We need the handle shaft of a manual changeover switch. It takes the hand's torque to two cams at the back, and everything on it has a square socket for 10 mm, with corners of 0.5 mm radius in the cams, the bush and the index wheel. Measured forward from the rear cam's back face, it carries:

- rear cam, 0 to 4 mm
- bush, 4 to 15.8 mm
- front cam, 15.8 to 19.8 mm
- index wheel, 19.8 to 35.3 mm, with a 3 mm cross hole at 26.2 mm
- padlock hub, 35.3 to 54.2 mm
- handle, 54.2 to 71.8 mm, where its socket ends in a 3 mm floor with a 5.5 mm hole

The cams and the bush must be held tight against the index wheel. The handle must come off from the front for service. Normal effort is 10 N m at most, but the shaft must withstand 15 N m when the handle is forced against welded contacts. It works indoors at -5 to +40 °C. Volume is 10,000 a year.

Since every neighbour has a 10 mm square socket, the shaft stays square from end to end. It is sawn from bright C45 bar drawn with 0.5 mm corner radii, which needs no milling, then drilled, tapped and zinc plated. The radii must be in the order: ordinary bright square bar has sharp corners, which would not enter the cams, the bush and the index wheel.

It is 71.5 mm long. The back end lies 0.3 mm inside the rear cam's face, so a screw and washer there press on the cam and clamp the stack instead of bottoming on the shaft. The front end is level with the floor of the handle's socket, and a second screw holds the handle on it.

Both ends have the same M5 thread, 12 mm deep in a 16 mm hole. The rear hole ends 8.4 mm short of the 3 mm cross hole for the index wheel's pin, so the two do not weaken the same section.

At the cross hole two legs of 10 x 3.5 mm remain, 6.5 mm apart between centres. 15 N m puts 2,300 N on each, a mean shear of 66 N/mm².

The model, in CadQuery:

```python
"""Shaft. Its z runs forward from its own back end, 0.3 mm in front of the rear cam's back face.

The heights among the constants count from the switch's mounting plate.
"""

import cadquery as cq

PLAY = 0.2
DECK = 57.5
SHEET = 2
FLANGE_T = 2.5
OUTPUT_T = 5
ROD_Z = DECK + 0.1
RING_T = 5
RING_Z = ROD_Z + SHEET + PLAY
FLANGE_Z = RING_Z + RING_T + PLAY
PILLAR_H = 24
TOP_FLANGE_Z = FLANGE_Z + FLANGE_T + PILLAR_H
OUTPUT_Z = TOP_FLANGE_Z + FLANGE_T + 0.3
LINK_T = 4
CAM_T = 4
CARRIER_T = 3
CARRIER_Z = OUTPUT_Z + OUTPUT_T + 1.1 + LINK_T + PLAY
CARRIER_TOP = CARRIER_Z + CARRIER_T
LINK_ZS = [CARRIER_Z - PLAY - LINK_T, CARRIER_TOP + PLAY]
CAM_BACK, CAM_FRONT = LINK_ZS[0] - PLAY - CAM_T, LINK_ZS[1] + LINK_T + PLAY + CAM_T
STAR_TOP = CAM_FRONT + 4.2
SHAFT, SHAFT_Z, SHAFT_TOP, SHAFT_THREAD, CROSS_PIN_D, CROSS_PIN_Z = 10, CAM_BACK + 0.3, 168, 5, 3, STAR_TOP + 2.2
SHAFT_CORNER = 0.5
SHAFT_TAP, SHAFT_DRILL, SHAFT_CORE_D = 12, 16, 4.2

shaft = (
    cq.Workplane("XY")
    .rect(SHAFT, SHAFT)
    .extrude(SHAFT_TOP - SHAFT_Z)
    .edges("|Z")
    .fillet(SHAFT_CORNER)
)
for end in (">Z", "<Z"):
    shaft = (
        shaft.faces(end)
        .workplane(origin=(0, 0, 0))
        .cboreHole(SHAFT_CORE_D, SHAFT_THREAD, SHAFT_TAP, SHAFT_DRILL)
    )
cross_pin = (
    cq.Workplane("XZ", origin=(0, 0, CROSS_PIN_Z - SHAFT_Z))
    .circle(CROSS_PIN_D / 2)
    .extrude(SHAFT, both=True)
)
shaft = shaft.cut(cross_pin)

result = shaft
```
